Design the piece that grips the work at the end of a pick-and-place robot: at 0.6 bar of vacuum it holds 2.2 N on a smooth, dry plate and lifts 55 g, and it survives 0.9 bar. It yields at least 2 mm in height, follows slopes of 8° and springs back when vented.

It hangs on a metal fitting with a 2 mm air bore. From the fitting's flat underside, 7 mm across, a 3.5 mm stem runs down 2.5 mm to a flat-backed head of 4.7 mm, whose sides start to taper 0.3 mm below its back, at 15° a side to a 3 mm tip, 6 mm below that underside. An operator changes the piece by hand, but a 10 N pull mustn't remove it. The piece may hang at most 15 mm below the underside. The robot lowers it onto the work, which offers an 11 mm smooth patch; neighbours stand at 14 mm centres. The maker's presses fill nitrile reliably from 0.8 mm and silicone from 0.5 mm. Output is 50,000 a year.

The vacuum must shut the bellows and still lift, so the wall has to be thin. Stiffness goes with its cube: 0.8 mm nitrile would be about three times as stiff as 0.55 mm silicone of equal hardness. I choose silicone, transfer moulded.

One fold, 10 mm across, gives the travel within a 13 mm height. The 9 mm lip fits the patch with 1 mm to spare all round, or 0.8 mm once pressed flat. Its land starts at 8.2 mm, for an ideal 3.2 N at 0.6 bar. The lip thins to 0.3 mm at the rim so that it follows the work; that is below the press's reliable limit and must be proven in the mould.

At the top, a 3.15 mm collar grips the stem with 11% stretch. It is 2.6 mm long, so the head squeezes it by 0.1 mm against the fitting. The pocket below tapers like the head, and the same taper helps the cup off its core. The 3.3 mm passage then stretches by a third, and the 5.7 mm throat by a half.

The part in build123d (millimetres):

```python
"""Bellows cup, drawn as moulded.

The origin is the middle of the lip plane and z points up; the fitting's underside lies at z = CUP_H.
"""

from math import cos, radians, sin, tan
from build123d import *

HEAD_LEAD_ANGLE = 15  # shallow, so that it spreads the collar and doesn't roll it inward
CUP_H = 13
NECK_D = 7
FOLD_D = 10
FOLD_Z = 3
FOLD_R = 0.4
UPPER_ANGLE = 50
LOWER_ANGLE = 40
WAIST_D = 6.8
WAIST_R = 0.3
BEAD_D = 7.1  # ring at the root of the lip
BEAD_R = 0.25
BEAD_Z = 0.9
LIP_D = 9
LIP_BACK_ANGLE = 34
LIP_R = 0.15
LIP_LAND = 0.25  # the flat ring that seals on the part
LIP_FACE_ANGLE = 30  # a hollow cone 0.7 deep that follows the back
WALL = 0.55  # cones and waist
FOLD_INNER_R = 0.3
BLEND_R = 0.5  # throat, chamber roof, passage and pocket
PASSAGE_D = 3.3  # stretches by a third as it is stripped off the core
COLLAR_D = 3.15  # the stem stretches it by 11%, which seals it and stops it turning
COLLAR_L = 2.6  # squeezed by 0.1 between the head and the fitting's underside, so that the neck stays seated
COLLAR_CHAMFER = 0.3  # lead-in for the head
COLLAR_ROOT_R = 0.15  # where a tear would start
POCKET_D = 4.4  # the head stretches it by 7%
POCKET_L = 0.5  # straight; then it tapers like the head, which is the ramp that it leaves the core by


def on_cone(centre, offset, angle, r):
    """The point (r, z) of a cone that falls outward at angle and passes offset above centre."""
    return r, centre[1] + offset / cos(radians(angle)) + (centre[0] - r) * tan(radians(angle))


def touch(centre, offset, angle):
    """The point (r, z) where that cone touches the round about centre."""
    return centre[0] + offset * sin(radians(angle)), centre[1] + offset * cos(radians(angle))


def corner(sketch, point):
    """The vertex of a half section at (r, z)."""
    return sketch.vertices().sort_by_distance(point)[0]


FOLD_CENTRE = (FOLD_D / 2 - FOLD_R, FOLD_Z)
RIM_CENTRE = (LIP_D / 2 - LIP_R, LIP_R)
ROOF_Z = on_cone(FOLD_CENTRE, FOLD_R, UPPER_ANGLE, NECK_D / 2)[1]  # foot of the neck
WAIST_Z = on_cone(FOLD_CENTRE, -FOLD_R, -LOWER_ANGLE, WAIST_D / 2)[1]  # foot of the lower cone
THROAT_D = WAIST_D - 2 * WALL

waist_top = (WAIST_D / 2, WAIST_Z)
lip_root = on_cone(RIM_CENTRE, LIP_R, LIP_BACK_ANGLE, WAIST_D / 2)
land_edge = (RIM_CENTRE[0] - LIP_LAND, 0)
throat_foot = on_cone(land_edge, 0, LIP_FACE_ANGLE, THROAT_D / 2)
throat_top = on_cone(FOLD_CENTRE, WALL - FOLD_R, -LOWER_ANGLE, THROAT_D / 2)
roof_edge = (NECK_D / 2 - WALL / sin(radians(UPPER_ANGLE)), ROOF_Z)
collar_z = CUP_H - COLLAR_L
collar_root = (POCKET_D / 2, collar_z)
pocket_foot = (POCKET_D / 2, collar_z - POCKET_L)
passage_top = on_cone(pocket_foot, 0, HEAD_LEAD_ANGLE - 90, PASSAGE_D / 2)
passage_foot = (PASSAGE_D / 2, ROOF_Z)
mouth = (COLLAR_D / 2, CUP_H)
with BuildPart() as cup:
    with BuildSketch(Plane.XZ) as section:
        with BuildLine():
            # outside: neck, upper cone, crest, lower cone, waist, back of the lip, rim
            upper = Polyline(mouth, (NECK_D / 2, CUP_H), (NECK_D / 2, ROOF_Z), touch(FOLD_CENTRE, FOLD_R, UPPER_ANGLE))
            crest = RadiusArc(upper @ 1, touch(FOLD_CENTRE, -FOLD_R, -LOWER_ANGLE), FOLD_R)
            lower = Polyline(crest @ 1, waist_top, lip_root, touch(RIM_CENTRE, LIP_R, LIP_BACK_ANGLE))
            rim = RadiusArc(lower @ 1, (RIM_CENTRE[0], 0), LIP_R)
            # inside: sealing land, dish, throat, chamber, passage, pocket, collar
            Polyline(rim @ 1, land_edge, throat_foot, throat_top)
            lower_cone = PolarLine(throat_top, FOLD_D, LOWER_ANGLE, mode=Mode.PRIVATE)
            upper_cone = IntersectingLine(roof_edge, Vector(1, 0).rotate(Axis.Z, -UPPER_ANGLE), lower_cone)
            Line(throat_top, upper_cone @ 1)
            Polyline(roof_edge, passage_foot, passage_top, pocket_foot, collar_root, (COLLAR_D / 2, collar_z), mouth)
        make_face()
        fillet(corner(section, waist_top), WAIST_R)
        fillet(corner(section, upper_cone @ 1), FOLD_INNER_R)
        blends = throat_foot, throat_top, roof_edge, passage_foot, passage_top, pocket_foot
        fillet([corner(section, point) for point in blends], BLEND_R)
        fillet(corner(section, collar_root), COLLAR_ROOT_R)
        chamfer(corner(section, mouth), COLLAR_CHAMFER)
        with Locations((BEAD_D / 2 - BEAD_R, BEAD_Z)):
            Circle(BEAD_R)
    revolve(axis=Axis.Z)

result = cup.part
```
